This part joins the rear bumper, which also carries a hand pole, to the back of a small rover's sheet-metal tub. We need 40 a year.

Heights are from the ground, the rest from the wall's outer face and the middle. The wall is flat from 143 to 255 mm high. It is doubled inside over two strips, 56 wide and centred 142 to either side, from 146 to 240 high. M6 threads can go anywhere in them.

Two bumper arms, 7.94 thick, stand square to the wall with their inner faces 320 apart. Each has holes for two M8 bolts, 28 behind the wall, at 165 and 219 high.

The worst load is a person leaning on the pole: 155 N rearward and 126 N down, at a point 424 behind the wall and 668 high. The rover lives outdoors.

The pole tries to peel the bracket off the wall about its lower edge: 126 × 0.424 + 155 × 0.522 = 134 N·m. A channel, laser-cut and bent twice from 5052, takes this without a weld. Its cheeks, 42 long, fit between the arms, and it uses the doubled strips' full height, 146 to 240.

Three M6 screws a side, at 161, 193 and 225, share the pull. The top ones take about 610 N each. They sit 16 mm from the cheek's middle. Reckoned cautiously as a lever on a 31 mm strip, that gives 162 MPa in 3.42 mm sheet. In 2.66 mm it would be 267 MPa, above the alloy's yield of about 195.

The inside bend radius is 4 mm, which leaves the web flat under an 18 mm washer. A 230 × 58 opening takes out metal between the two screw groups. Black powder coat covers it.

CAD program (FreeCAD, mm):

```python
"""Rear bracket."""

import FreeCAD as App
import Part
from FreeCAD import Vector

X = Vector(1, 0, 0)
Y = Vector(0, 1, 0)
BOTH = (-1, 1)
WEB = 3.42
BEND_R = {WEB: 4}
CLEAR = {6: 6.6, 8: 9}
CHEEK_Y, CHEEK_L, BRACKET_Z = 160, 42, 146
BRACKET_TOP = 240
BRACKET_T = WEB  # the rear one takes the handle's 134 N m
BRACKET_ROWS = 3
BRACKET_SCREW_Y, BRACKET_EDGE = 142, 15
ARM_BOLT = 28
ARM_BOLT_Z = (165, 219)


def bracket_screws():
    pitch = (BRACKET_TOP - BRACKET_Z - 2 * BRACKET_EDGE) / (BRACKET_ROWS - 1)
    return [(side * BRACKET_SCREW_Y, BRACKET_Z + BRACKET_EDGE + k * pitch) for side in BOTH for k in range(BRACKET_ROWS)]


def window(spot, size, r, depth=5):
    """Opening with round corners at a spot of the web."""
    y, z = spot
    width, height = size
    opening = Part.makeBox(2 * depth, width, height, Vector(-depth, y - width / 2, z - height / 2))
    corners = [e for e in opening.Edges if abs(e.CenterOfMass.x) < 0.01
               and abs(abs(e.CenterOfMass.y - y) - width / 2) < 0.01
               and abs(abs(e.CenterOfMass.z - z) - height / 2) < 0.01]
    return opening.makeFillet(r, corners)


def make_rear_bracket():
    t = BRACKET_T
    r = BEND_R[t]
    height = BRACKET_TOP - BRACKET_Z
    middle = (BRACKET_Z + BRACKET_TOP) / 2

    # Channel with its two bends
    outside = Part.makeBox(CHEEK_L, 2 * CHEEK_Y, height, Vector(0, -CHEEK_Y, BRACKET_Z))
    bends = [e for e in outside.Edges
             if abs(e.CenterOfMass.x) < 0.01 and abs(e.CenterOfMass.z - middle) < 0.01
             and abs(e.CenterOfMass.y) > CHEEK_Y - 0.01]
    outside = outside.makeFillet(r + t, bends)

    inside = Part.makeBox(CHEEK_L, 2 * (CHEEK_Y - t), height + 2, Vector(t, -CHEEK_Y + t, BRACKET_Z - 1))
    bends = [e for e in inside.Edges
             if abs(e.CenterOfMass.x - t) < 0.01 and abs(e.CenterOfMass.z - middle) < 0.01
             and abs(e.CenterOfMass.y) > CHEEK_Y - t - 0.01]
    inside = inside.makeFillet(r, bends)
    channel = outside.cut(inside)

    # Upper front corners of the cheeks
    corners = [e for e in channel.Edges
               if e.CenterOfMass.x > CHEEK_L - 0.01 and e.CenterOfMass.z > BRACKET_TOP - 0.01]
    channel = channel.makeChamfer(5, corners)

    # Arm bolts, bracket screws and the window
    cuts = [Part.makeCylinder(CLEAR[8] / 2, 2 * (CHEEK_Y + 1), Vector(ARM_BOLT, -CHEEK_Y - 1, z), Y) for z in ARM_BOLT_Z]
    cuts += [Part.makeCylinder(CLEAR[6] / 2, 20, Vector(-10, y, z), X) for y, z in bracket_screws()]
    cuts.append(window((0, middle), (230, 58), 10))
    return channel.cut(cuts).removeSplitter()


result = make_rear_bracket()
Part.show(result)
```
